- The vessel of a bench vacuum chamber; it stands on a table and holds a mixing cup up to 240 mm across and 200 mm high. Cups with a 90 mm base must stand level.
- A flat lid lies loose on top. Its soft underside offers a sealing band from 121 to 148 mm radius, and may be laid 5 mm off centre.
- Fittings under the lid hang 11 mm below the pot's top.
- Two handles of 7 mm rod join the outside, each on two upright legs 30 mm long, 122 mm apart. Each handle lifts 115 N.
- Load: 1 bar from outside on wall and floor, many times a day.
- Resin vapour, cured spills, soapy water.
- Height at most 290 mm, mass at most 2.5 kg.
- 3,000 a year. The shop can neither anneal between pressing steps nor weld leak-tight seams.

With no tight seam available, wall and floor are drawn from one stainless 304 blank. It takes three draws, and the 20 mm inside corner radius keeps them gentle enough to do without annealing.

The bore is 275 mm, leaving 17 mm for fingers beside the largest cup, and the height is 247 mm. A 1 mm wall collapses at about 0.46 MPa by the thin-cylinder formula, 4.6 times the load, and keeps the pot near 2.2 kg.

A flat 1 mm floor would yield. This one rises 12 mm from a 235 mm standing ring to a level middle 100 mm across. Air pressure pushes it further the way it arches, so it can't snap through. The peak beside the ring, an estimated 240 MPa, relies on hardening from the draw and needs a test.

The top edge is rolled outward into a 7 mm bead. Its crown lies at 141 mm radius, 7 mm inside the sealing band's outer edge, so a misplaced lid still seals.

The part in CadQuery (millimetres):

```python
"""Pot. With less curl, the rest of the bead is still a straight skirt."""

import math
import cadquery as cq

POT_R, POT_H, POT_T, POT_CORNER = 137.5, 247, 1, 20
RIM_R, RIM_CURL = 3.5, 315  # the bead is rolled until its edge lies at the wall
FLOOR_FLAT_R, FLOOR_SLOPE = 50, 20  # the floor arches up from its standing ring to a level middle, to bear the atmosphere
curl = RIM_CURL

bead, knuckle = RIM_R - POT_T / 2, POT_CORNER + POT_T / 2
span, slope = POT_R - POT_CORNER - FLOOR_FLAT_R, math.radians(FLOOR_SLOPE)
level = POT_T / 2 + span * math.tan(slope / 2)
arch_r = span / math.sin(slope) - knuckle

# centres of the profile's arcs
arch = (FLOOR_FLAT_R, level - arch_r)
corner = (POT_R - POT_CORNER, POT_CORNER + POT_T)
rim = (POT_R + RIM_R, POT_H - RIM_R)


def polar(centre, radius, angle):
    a = math.radians(angle)
    return (centre[0] + radius * math.cos(a), centre[1] + radius * math.sin(a))


# inner face, from the middle of the floor up to the edge of the bead
r_arch, r_corner = arch_r + POT_T / 2, POT_CORNER
profile = (
    cq.Workplane("XZ")
    .moveTo(0, level + POT_T / 2)
    .lineTo(FLOOR_FLAT_R, level + POT_T / 2)
    .threePointArc(polar(arch, r_arch, 90 - FLOOR_SLOPE / 2), polar(arch, r_arch, 90 - FLOOR_SLOPE))
    .threePointArc(polar(corner, r_corner, 315 - FLOOR_SLOPE / 2), polar(corner, r_corner, 0))
    .lineTo(POT_R, POT_H - RIM_R)
    .threePointArc(polar(rim, RIM_R, 180 - curl / 2), polar(rim, RIM_R, 180 - curl))
)

edge = polar(rim, RIM_R - POT_T, 180 - curl)
if curl < RIM_CURL:
    skirt = bead * math.radians(RIM_CURL - curl)
    dx, dz = polar((0, 0), skirt, 90 - curl)
    profile = profile.line(dx, dz).lineTo(edge[0] + dx, edge[1] + dz)

# outer face, back down to the middle of the floor
r_arch, r_corner = arch_r - POT_T / 2, POT_CORNER + POT_T
result = (
    profile.lineTo(*edge)
    .threePointArc(polar(rim, RIM_R - POT_T, 180 - curl / 2), polar(rim, RIM_R - POT_T, 180))
    .lineTo(*polar(corner, r_corner, 0))
    .threePointArc(polar(corner, r_corner, 315 - FLOOR_SLOPE / 2), polar(corner, r_corner, 270 - FLOOR_SLOPE))
    .threePointArc(polar(arch, r_arch, 90 - FLOOR_SLOPE / 2), polar(arch, r_arch, 90))
    .lineTo(0, level - POT_T / 2)
    .close()
    .revolve(360, (0, 0, 0), (0, 1, 0))
)
```
